In a drone's left wing, one rib takes the load of a carbon boom with a lift rotor at each end. Datum: the wing root's leading edge; x outboard, y aft, z up, mm.

The rib is centred at x 292, with 31 of room along the span. The NACA 4414 section there has chord 241 and its nose at y 21.6; the skins' insides lie 1.1 below it. A 16 spar tube passes at (y 115, z 5.5).

Two metal bushes, 12 with 16 flanges on top, stand at y 97 and 233, flange undersides at z 20 and 4. The rear one is set in a jig, up to 0.4 fore or aft. The boom bears from below at z −9.5 and −3.5. Its key, 4 × 10 and 12 high, enters 11 outboard of the front bush. A socket, 30 fore and aft, 11 wide, 12 deep, sits at y 63, mouth at z −10.5; its leads arrive from inboard. The leads of the aileron's servo and the tip light run on outboard past it, through the rib.

Worst loads: in flight, 226 N up at the front and 168 N down at the rear; in a rough landing, 14 N m at the pads, about a fore-and-aft line. 150 a year.

Load, spar, plug and key meet in one thick, curved piece, so I print it in PA12; machining it would need many set-ups. It is 30 mm wide and nearly solid.

Its outline lies 1.28 mm inside the section and eases to 1.58 mm at both faces, where the glue forms a wedge. Two pads, 29 × 24 and 21 × 24 mm, reach down to z −9.5 and −3.5, so the boom bears on the rib and not the skin; its screws clamp metal to metal, inside the bushes.

The bushes stand in 12.2 mm bores with 16.2 mm recesses for their flanges. A landing's 14 N m, levered over the pads' half-widths, pulls each bush with about 560 N: under the rear flange, which bears on about 74 mm², 7.6 MPa. The rear bore is drawn out by 0.4 mm each way for the jig.

The spar hole is 16.2 mm, for glue. A 46 × 14 mm slot passes the leads, and three holes of 19, 16 and 12 mm behind the spar save weight. The key's slot is 5 × 12 mm and only on the outboard side, so the opposite boom won't enter.

The part in CadQuery (millimetres):

```python
"""Left boom rib. Ties the two metal bushes (the hardpoints) and the boom's socket to the spar. Its two pads pass through the lower skin, and the boom bears on them."""

import math
import cadquery as cq

SLIP = 0.1
LIP_GLUE = 0.2
ROOT_X, ROOT_Y, ROOT_Z, DIHEDRAL = 122, 357, 208, 2
PANEL, ROOT_CHORD, TIP_CHORD, TIP_BACK = 1028, 276, 152, 76
WING_THICK, WING_CAMBER, CREST, EDGE = 0.14, 0.04, 0.4, 1.0  # NACA 4414 and its trailing edge
SKIN = 1.08
SPAR = dict(d=16, y=115, z=5.5)
PLUG = dict(w=30, h=11, length=12, boom_y=63, boom_z=-10.5)
BOOM_X = 415
BOOM_Z = 188
BOOM_RIB_W = 30
BOOM_RIB_HOLES = ((138, 19), (159, 16), (179, 12))  # place and diameter
HARDPOINT = dict(d=12, flange=16, pad=24, float=0.4)  # a metal stud in the boom bears on the floor inside each bush; the rear bush floats fore and aft until it is bonded
HARDPOINTS = [dict(y=97, high=26, flange=6, seat=-9.5, pad=BOOM_RIB_W),
              dict(y=233, high=8.5, flange=4.5, seat=-3.5, pad=22)]  # the rear one leaves the nylon rib room to grow against the carbon boom
BOOM_KEY = dict(x=11, w=4, length=10, h=12)  # outboard only, so that a boom doesn't fit the other wing
WING = cq.Location((ROOT_X, ROOT_Y, ROOT_Z), (0, 1, 0), -DIHEDRAL)
BOOM = cq.Location((BOOM_X, 0, BOOM_Z))


def steps(a, b, count):
    return [a + (b - a) * k / count for k in range(count + 1)]


def solve(function, low, high):
    """Where a function changes its sign between low and high."""
    for _ in range(40):
        middle = (low + high) / 2
        low, high = (middle, high) if (function(middle) > 0) == (function(low) > 0) else (low, middle)
    return low


def foil_point(q, chord, thick, camber=0.0, inset=0.0, edge=EDGE):
    """A four-digit NACA section: q runs from -1 under the trailing edge, through 0 at the nose, to 1 above it."""
    def outside(q):
        s = q * q
        half = 5 * thick * chord * (0.2969 * abs(q) - 0.126 * s - 0.3516 * s ** 2 + 0.2843 * s ** 3 - 0.1036 * s ** 4) + edge / 2 * s
        return s * chord, camber * chord * (1 - ((s - CREST) / (CREST if s < CREST else 1 - CREST)) ** 2) + math.copysign(half, q)
    (x, y), (x0, y0), (x1, y1) = outside(q), outside(q - 1e-5), outside(q + 1e-5)
    run = math.hypot(x1 - x0, y1 - y0)
    return x + inset * (y1 - y0) / run, y - inset * (x1 - x0) / run


def foil(plane, chord, thick, camber=0.0, inset=0.0, edge=EDGE):
    """A closed section with its nose at the plane's origin. An inset one ends where its two sides near each other."""
    end = math.sqrt(1 - max(inset + 0.4 - edge / 2, 0) / thick / chord) if inset > 0 else 1
    qs = steps(-end, end, round(14 * 2 * end))
    points = [foil_point(q, chord, thick, camber, inset, edge) for q in qs]
    return cq.Workplane(plane).spline(points, parameters=steps(0, 1, len(qs) - 1)).close().val()


def span_plane(x, y):
    return cq.Plane((x, y, 0), (0, 1, 0), (1, 0, 0))


def wing_row(x):
    """Leading edge and chord."""
    return TIP_BACK * x / PANEL, ROOT_CHORD + (TIP_CHORD - ROOT_CHORD) * x / PANEL


def wing_z(x, y, side, inset=0.0):
    lead, chord = wing_row(x)
    point = lambda q: foil_point(q, chord, WING_THICK, WING_CAMBER, inset)
    return point(solve(lambda q: point(q)[0] + lead - y, 0, side))[1]


def wing_middle(x, y):
    return (wing_z(x, y, 1) + wing_z(x, y, -1)) / 2


def wing_plug(*ends):
    """What is bonded inside the skins, through (x, inset): it eases off toward its faces, where the glue forms a wedge."""
    return cq.Solid.makeLoft([foil(span_plane(x, wing_row(x)[0]), wing_row(x)[1], WING_THICK, WING_CAMBER, inset) for x, inset in ends], True)


def about(middle, size):
    return middle - size / 2, middle + size / 2


BOOM_AT = (WING.inverse * BOOM).toTuple()[0][0]  # the tube's axis, seen from the wing
ROOM = SKIN + LIP_GLUE
EASED = ROOM + 0.3


def floating_hole(y, d, low, high, slack):
    """A hole along z that is drawn out fore and aft by the slack."""
    sketch = cq.Workplane("XY", origin=(BOOM_AT, y, low))
    sketch = sketch.slot2D(2 * slack + d, d, 90) if slack else sketch.circle(d / 2)
    return sketch.extrude(high - low)


rib = cq.Workplane(obj=wing_plug(*zip(steps(*about(BOOM_AT, BOOM_RIB_W), 2), (EASED, ROOM, EASED))))

openings = (
    cq.Workplane("YZ", origin=(BOOM_AT, 0, 0))
    .moveTo(SPAR["y"], SPAR["z"]).circle(SPAR["d"] / 2 + SLIP)
    .moveTo(PLUG["boom_y"] - 2, wing_middle(BOOM_AT, PLUG["boom_y"])).slot2D(46, 14)
)
for y, d in BOOM_RIB_HOLES:
    openings = openings.moveTo(y, wing_middle(BOOM_AT, y)).circle(d / 2)
rib = rib.cut(openings.extrude(BOOM_RIB_W, both=True))

for h, slack in zip(HARDPOINTS, (0, HARDPOINT["float"])):
    pad = (
        cq.Workplane("XY", origin=(BOOM_AT, h["y"], h["seat"]))
        .rect(h["pad"] - 1, HARDPOINT["pad"])
        .extrude(4.5)
        .edges("|Z").fillet(1.2)
    )
    rib = (
        rib.union(pad)
        .cut(floating_hole(h["y"], HARDPOINT["d"] + 2 * SLIP, -50, 50, slack))
        .cut(floating_hole(h["y"], HARDPOINT["flange"] + 2 * SLIP, h["high"] - h["flange"], 50, slack))
    )

key = (
    cq.Workplane("XY", origin=(BOOM_AT + BOOM_KEY["x"], HARDPOINTS[0]["y"], HARDPOINTS[0]["seat"] - 1))
    .box(BOOM_KEY["w"] + 1, BOOM_KEY["length"] + 2, BOOM_KEY["h"] + 2, centered=(True, True, False))
)
socket = (
    cq.Workplane("XY", origin=(BOOM_AT, PLUG["boom_y"], PLUG["boom_z"] - 1))
    .box(PLUG["h"] + 0.2, PLUG["w"] + 0.2, PLUG["length"] + 3, centered=(True, True, False))
)
result = rib.cut(key).cut(socket)
```
